A router's spindle slide travels up and down on a pair of these guides, in ball bushes 61 long for 13 mm shafts. The guides stand between two plates 148 mm apart: the lower has sockets 4 deep, with an M5 countersunk screw coming up through each; the upper has blind sockets 9.5 deep, with a set screw from the side. The cutter's tip, up to 135 mm below the slide's middle, is pushed sideways with 100 N, shared by the two, and at the top of the stroke a bush's lower end is 84.5 above the lower plate. Chips and oil are about. The yearly need is 1,600.

Balls roll directly on this part, so it must be hard and smooth. Ground, hardened and chromed shafting is sold in 13 mm, and only the ends need work: sawing, facing and a 0.5 chamfer.

The length is 148 + 4 + 9 = 161, which leaves 0.5 free in the upper socket, so the lower plate alone sets the height. The foot is tapped M5, 12.5 deep; the head stays plain for the set screw.

Bending is worst with the slide at the top. The foot then takes 50 x 168/148 = 57 N, and at the bush's lower end that makes 57 x 84.5 = 4,800 N mm. A 13 mm section turns this into 22 N/mm², far below what the steel carries.

CAD program (build123d, mm):

```python
"""Z shaft."""

from build123d import *

CARRIAGE_Z = 198
CARRIAGE_TOP = 368
TOP_T, BOTTOM_T = 12, 10
Z_SHAFT_D = 13
Z_FOOT = 4
Z_HEAD = 9
FLOOR_Z, CEILING_Z = CARRIAGE_Z + BOTTOM_T, CARRIAGE_TOP - TOP_T
Z_SHAFT_L = CEILING_Z - FLOOR_Z + Z_FOOT + Z_HEAD
PITCH = {2: 0.4, 3: 0.5, 4: 0.7, 5: 0.8, 6: 1, 8: 1.25}
CORE = {2: 1.6, 3: 2.5, 4: 3.3, 5: 4.2, 6: 5, 8: 6.8}
ON = (Align.CENTER, Align.CENTER, Align.MIN)
UNDER = (Align.CENTER, Align.CENTER, Align.MAX)
FLIP = Rot(180, 0, 0)


def sunk(places, depth):
    return [p * Pos(0, 0, -depth) for p in places]


def behind(places, depth):
    """The far ends of through holes, looking the other way."""
    return [p * FLIP for p in sunk(places, depth)]


def bore(d, depth, places):
    with Locations(*places):
        Cylinder(d / 2, depth, align=UNDER, mode=Mode.SUBTRACT)


def drilled(d, depth, places):
    """A blind hole that ends in the drill's point."""
    bore(d, depth, places)
    with Locations(*behind(places, depth)):
        Cone(d / 2, 0, 0.3 * d, align=ON, mode=Mode.SUBTRACT)


def tapped(m, depth, places):
    drilled(CORE[m], depth + 2 * PITCH[m], places)
    bore(m, depth, places)


d = Z_SHAFT_D
length = Z_SHAFT_L
m = 5

with BuildPart() as shaft:
    Cylinder(d / 2, length, align=ON)
    chamfer(shaft.edges().filter_by(GeomType.CIRCLE), 0.5)
    tapped(m, 2.5 * m, [FLIP])

result = shaft.part
```
